An absolute encoder reads a truck's steering angle from a ring gear, and the reading must be good to 0.5°. Please design the pinion on the encoder's shaft. Take the shaft's shoulder as datum and measure downwards.

The shaft is 10 mm in diameter and 20 mm long, with a 3 × 3 mm key and an M4 thread in its end. The shoulder is 14 mm across. The ring gear has 95 teeth, module 3, 20° pressure angle, and its teeth lie from 13 to 38 mm. The centre distance is 171 mm.

Encoder and pinion are fitted together from above, through a 64 mm bore. The pinion only drives the encoder, but it must never slip on its shaft, because the safety controller relies on it. The ring gear turns 90° each way, in grease. We need 200 a year.

Centre distance and module fix the teeth: 2 × 171 / 3 − 95 = 19. The tips then measure 63 mm and just pass the 64 mm bore.

Slip is the real risk, so the pinion is keyed and also clamped. A 24 mm hub, 13 mm long, reaches up to the shaft's shoulder. From below, an 18 mm recess, 6.5 mm deep, takes a washer and an M4 screw. Its floor lies 0.5 mm beyond the shaft's end, so the washer presses on the pinion and not on the shaft.

The teeth are 14 mm wide, all within the ring gear's face. They are thinned by 0.15 mm. With the same on the ring gear, the play is 0.3 mm at 142.5 mm radius, or 0.12° of steering.

I use C45 steel, turned, reamed, hobbed and broached. Steel keeps its keyway and its clamping force.

The model, in CadQuery:

```python
"""Encoder pinion. Steel, and keyed; a screw in the shaft's end draws it up against the shaft's shoulder.

Built upwards from its lower face at z = 0; the shaft's shoulder is at z = 27. Constants that end in _Z, and ENCODER_SHAFT_END, are heights above the ground in the truck.
"""

import math
import cadquery as cq

MODULE = 3
PINION_TEETH = 19
BACKLASH = 0.15
ENCODER_PILOT = (36, 10)
ENCODER_SHAFT_L = 20
ENCODER_Z = 334
ENCODER_SHOULDER_Z = ENCODER_Z - ENCODER_PILOT[1] - 1
ENCODER_SHAFT_END = ENCODER_SHOULDER_Z - ENCODER_SHAFT_L
ENCODER_PINION_Z, ENCODER_PINION_W, ENCODER_PINION_HUB = 296, 14, 24
ENCODER_PINION_L = ENCODER_SHOULDER_Z - ENCODER_PINION_Z
ENCODER_RECESS = (18, ENCODER_SHAFT_END - ENCODER_PINION_Z - 0.5)  # the washer stands clear of the shaft's end, and so clamps the pinion
ENCODER_KEY_W = 3
ENCODER_KEYWAY_R = 6.4
ENCODER_SHAFT_D = 10


def polar(radius, angle):
    a = math.radians(angle)
    return (radius * math.cos(a), radius * math.sin(a))


def involute_gear(teeth):
    """Spur gear outline, 20 degrees, with a tooth on +X."""
    pitch_r = MODULE * teeth / 2
    base, root, tip = pitch_r * math.cos(math.radians(20)), pitch_r - 1.25 * MODULE, pitch_r + MODULE
    roll = lambda r: math.degrees(math.tan(a := math.acos(min(base / r, 1))) - a)
    half = lambda r: 90 / teeth - math.degrees(BACKLASH / 2 / pitch_r) + roll(pitch_r) - roll(r)
    radii = [max(base, root) + (tip - max(base, root)) * (k / 4) ** 1.5 for k in range(5)]
    outline = cq.Workplane("XY").moveTo(*polar(root, -half(root)))
    for middle in (360 * k / teeth for k in range(teeth)):
        rising, falling = ([polar(r, middle + s * half(r)) for r in radii] for s in (-1, 1))
        heel, next_foot = (polar(root, middle + a) for a in (half(root), 360 / teeth - half(root)))
        if root < base:
            outline = outline.lineTo(*rising[0])
        outline = (
            outline.spline(rising[1:], includeCurrent=True)
            .threePointArc(polar(tip, middle), falling[-1])
            .spline(falling[-2::-1], includeCurrent=True)
        )
        if root < base:
            outline = outline.lineTo(*heel)
        outline = outline.threePointArc(polar(root, middle + 180 / teeth), next_foot)
    return outline.close()


keyway = cq.Workplane("XY").box(ENCODER_KEYWAY_R, ENCODER_KEY_W, ENCODER_PINION_L, centered=(False, True, False))

gear = (
    involute_gear(PINION_TEETH)
    .extrude(ENCODER_PINION_W)
    .faces(">Z")
    .workplane(origin=(0, 0, 0))
    .circle(ENCODER_PINION_HUB / 2)
    .extrude(ENCODER_PINION_L - ENCODER_PINION_W)
    .faces(">Z")
    .workplane(origin=(0, 0, 0))
    .hole(ENCODER_SHAFT_D)
    .faces("<Z")
    .workplane(origin=(0, 0, 0))
    .hole(*ENCODER_RECESS)
    .cut(keyway)
)

result = gear
```
